This is the front end of a robot's drill box. Measured from the drill's axis, y across and z up, the box is open from y = -95.5 to 95.5 and from z = -122 to 123.5; its floor is a 3 mm tray with screws at y = ±60. A rotary hammer's neck slides on the axis in a bush 60 mm outside and 12 mm long. Two 16 mm rods pass at z = ±66. The upper runs in a flanged bush with four M4 screws on a 38 mm circle. The lower belongs to an air cylinder with M6 threads at ±19 mm both ways, which pulls inward on this part with up to 750 N. Two tie bars with M6 threads meet it at (±80, 104), and an air line passes at (50, -100) in a grommet for a 12 mm hole. The tool hangs on an arm, so weight counts. Twenty a year.

Everything here meets one plane, so I make a flat plate of 6061-T6, light and easy to thread. It is laser-cut, its small holes are drilled and tapped in a jig, and only the neck bush's 60 mm seat is bored, because that one guides the hammer.

Twelve millimetres of thickness supports the bush over its whole length. It also lets the tray's two M5 screws go into the lower edge with 3.5 mm of metal on either side. Strength would allow less: the cylinder's 750 N acts 56 mm above the floor and bends the plate to about 42,000 / 4,560 = 9 MPa.

The plate is 190 mm wide, which leaves 0.5 mm a side for the tray's bending tolerance, and it stops 0.3 mm under the box's lid. The rods pass through 19 mm holes, so the flanged bush and the cylinder guide them, and they don't rub on the plate.

The model, in FreeCAD:

```python
"""Front plate, drawn flat: x and y are the brief's y and z, from the drill's axis, and z = 0 is the face inside the box."""

import math
import FreeCAD as App
import Part
from FreeCAD import Vector


def circle(d, count, start=0.0, centre=(0, 0)):
    """Places on a bolt circle."""
    turns = [math.radians(start + 360 * k / count) for k in range(count)]
    return [(centre[0] + d / 2 * math.cos(t), centre[1] + d / 2 * math.sin(t)) for t in turns]


def grid(us, vs):
    return [(u, v) for u in us for v in vs]


def both(size, middle=0):
    return (middle - size, middle + size)


CENTRE = [(0, 0)]
PITCH = {3: 0.5, 4: 0.7, 5: 0.8, 6: 1.0, 8: 1.25, 10: 1.5, 12: 1.75, 16: 2.0, 20: 2.5}
CLEAR = {3: 3.4, 4: 4.5, 5: 5.5, 6: 6.6, 8: 9, 10: 11, 12: 13.5, 16: 17.5, 20: 22}
TAP_DRILL = {3: 2.5, 4: 3.3, 5: 4.2, 6: 5, 8: 6.8, 10: 8.5, 12: 10.2, 16: 14, 20: 17.5}
BOX_HALF = 100
BOX_HEIGHT = 250
BOX_SHEET = 1.5
TRAY_SHEET = 3
FRONT_PLATE = 12
TRAY_PLAY = 0.5  # a side, between these plates and the bent tray
TIE_BARS = grid(both(80), [104])
ROD_Z = 66
ROD_D = 16
BUSH_SCREWS, CYLINDER_SCREWS = circle(38, 4, 45, (0, ROD_Z)), grid(both(19), both(19, -ROD_Z))
NECK_BUSH = 60
GROMMETS = {"Front grommet": (12, FRONT_PLATE, 7)}  # hole, panel, bore


def tap(size, start, end, spots):
    """A blind thread along y, and the drill's run of three pitches beyond it."""
    tools = []
    for x, z in spots:
        tools.append(Part.makeCylinder(size / 2, end - start, Vector(x, start, z), Vector(0, 1, 0)))
        tools.append(Part.makeCylinder(TAP_DRILL[size] / 2, 3 * PITCH[size], Vector(x, end, z), Vector(0, 1, 0)))
    return tools


def plate(us, vs, radius, thickness, *holes):
    """A flat piece on z = 0; holes are (diameter, places)."""
    flat = Part.makeBox(us[1] - us[0], vs[1] - vs[0], thickness, Vector(us[0], vs[0], 0))
    corners = [e for e in flat.Edges if e.BoundBox.ZLength > thickness / 2]
    flat = flat.makeFillet(radius, corners)
    return flat.cut([Part.makeCylinder(d / 2, thickness, Vector(x, y, 0)) for d, spots in holes for x, y in spots])


BOX_INSIDE, BOX_FLOOR = BOX_HALF - BOX_SHEET - TRAY_SHEET, TRAY_SHEET - BOX_HEIGHT / 2
TRAY_BOLTS_Y = both(60)
AIR_PORT = (50, -100)


def box_end(thickness, *holes):
    end = plate(both(BOX_INSIDE - TRAY_PLAY), (BOX_FLOOR, BOX_HEIGHT / 2 - BOX_SHEET - 0.3), 5, thickness, (CLEAR[6], TIE_BARS), *holes)
    return end.cut(tap(5, BOX_FLOOR, BOX_FLOOR + 11, grid(TRAY_BOLTS_Y, [thickness / 2])))


def make_front_plate():
    return box_end(FRONT_PLATE, (NECK_BUSH, CENTRE), (ROD_D + 3, grid([0], both(ROD_Z))), (CLEAR[6], CYLINDER_SCREWS), (4, BUSH_SCREWS), (GROMMETS["Front grommet"][0], [AIR_PORT]))


result = make_front_plate()
Part.show(result)
```
